- Guides one carbon brush onto a commutator 22 mm across. Datum: commutator axis, and the insulating deck on which the brush slides.
- Brush: 6 wide, 12 high, reaching from 11 to 20.6 mm radius when new. A 2.2 mm pigtail leaves its top at 18.7. It may wear 4 mm, then must stop.
- Spring: 5 mm across, 6 mm above the deck, pushing 3.3 N between the brush and a support at 26.5 mm. It goes in from outside, after the commutator is in place.
- Deck: two 2.2 mm holes, 21 mm out and 6.6 either side of centre.
- A 2.24 mm copper lead and the pigtail are joined to this piece; 8.5 A rms, 35 A for 2 s.
- Can: 28 mm radius inside.
- 200,000 a year.

The brush needs a close tunnel that conducts, takes a brazed joint and can be shut late. Brass C260 strip, 0.5 mm thick, does all three. It is blanked and folded on a multi-slide.

The strip forms a roof and two sides, 6.2 mm wide and 12.2 high inside, so the brush has 0.2 mm of play. The deck is the floor. The tunnel starts at 12 mm radius, 1 mm off the commutator. Feet 18.6 mm wide overall carry the two rivet holes and give the lead a place to be brazed.

A slot 2.5 mm wide in the roof lets the pigtail travel. It ends where the pigtail has moved 4 mm, which stops a worn brush.

The back is a 6 mm wide door on one side wall. It stays open for brush and spring and is then folded across, with its inner face at 26.5 mm. Its outer corner stays clear of the can.

The model, in CadQuery:

```python
"""Brush box. The brush goes in from outside, and its spring once the commutator is in place; the door is then folded shut behind them."""

import math

import cadquery as cq

BRUSH_W = 6
BRUSH_H = 12
BRUSH_PLAY = 0.2
BOX_T, BOX_FRONT, BOX_BACK, BOX_W, DOOR_W = 0.5, 12, 26.5, 18.6, 6
BOX_H, BOX_END, BOX_SIDE = BRUSH_H + BRUSH_PLAY, BOX_BACK - 2 * BOX_T, (BRUSH_W + BRUSH_PLAY) / 2
PIGTAIL_D, PIGTAIL_AT, PIGTAIL_SLOT, BRUSH_WEAR = 2.2, 18.7, 2.5, 4
SLOT_END = PIGTAIL_AT - BRUSH_WEAR + (PIGTAIL_SLOT - PIGTAIL_D) / 2  # stops a worn brush by its pigtail
RIVET_HOLE = 2.2
RIVET_AT = (21, 6.6)


def box_half():
    """Half of the box's tunnel, with its foot."""
    return (
        cq.Workplane("YZ", origin=(BOX_FRONT, 0, 0))
        .moveTo(0, BOX_H)
        .lineTo(BOX_SIDE - BOX_T, BOX_H)
        .tangentArcPoint((BOX_SIDE, BOX_H - BOX_T), relative=False)
        .lineTo(BOX_SIDE, 2 * BOX_T)
        .tangentArcPoint((BOX_SIDE + 2 * BOX_T, 0), relative=False)
        .lineTo(BOX_W / 2, 0)
        .lineTo(BOX_W / 2, BOX_T)
        .lineTo(BOX_SIDE + 2 * BOX_T, BOX_T)
        .tangentArcPoint((BOX_SIDE + BOX_T, 2 * BOX_T), relative=False)
        .lineTo(BOX_SIDE + BOX_T, BOX_H - BOX_T)
        .tangentArcPoint((BOX_SIDE - BOX_T, BOX_H + BOX_T), relative=False)
        .lineTo(0, BOX_H + BOX_T)
        .close()
        .extrude(BOX_END - BOX_FRONT)
    )


def door_profile(closed):
    """The door from above, folded shut or still straight."""
    start = cq.Workplane("XY", origin=(0, 0, BRUSH_H / 2)).moveTo(BOX_END, BOX_SIDE)
    if not closed:
        length = BOX_T + math.pi / 2 * BOX_T + 2 * (BOX_SIDE - BOX_T)
        return start.line(length, 0).line(0, BOX_T).line(-length, 0).close()
    return (
        start.lineTo(BOX_BACK - BOX_T, BOX_SIDE)
        .tangentArcPoint((BOX_BACK, BOX_SIDE - BOX_T), relative=False)
        .lineTo(BOX_BACK, BOX_T - BOX_SIDE)
        .lineTo(BOX_BACK + BOX_T, BOX_T - BOX_SIDE)
        .lineTo(BOX_BACK + BOX_T, BOX_SIDE - BOX_T)
        .tangentArcPoint((BOX_BACK - BOX_T, BOX_SIDE + BOX_T), relative=False)
        .lineTo(BOX_END, BOX_SIDE + BOX_T)
        .close()
    )


closed = True

door = door_profile(closed).extrude(DOOR_W / 2, both=True)
box = box_half().mirror("XZ", union=True).union(door)

# The pigtail's slot is open at the back
box = box.cut(
    cq.Workplane("XY", origin=(BOX_END, 0, BOX_H))
    .slot2D(2 * (BOX_END - SLOT_END) + PIGTAIL_SLOT, PIGTAIL_SLOT)
    .extrude(BOX_T)
)
box = box.cut(
    cq.Workplane("XY")
    .pushPoints([RIVET_AT, (RIVET_AT[0], -RIVET_AT[1])])
    .circle(RIVET_HOLE / 2)
    .extrude(BOX_T)
)

result = box
```
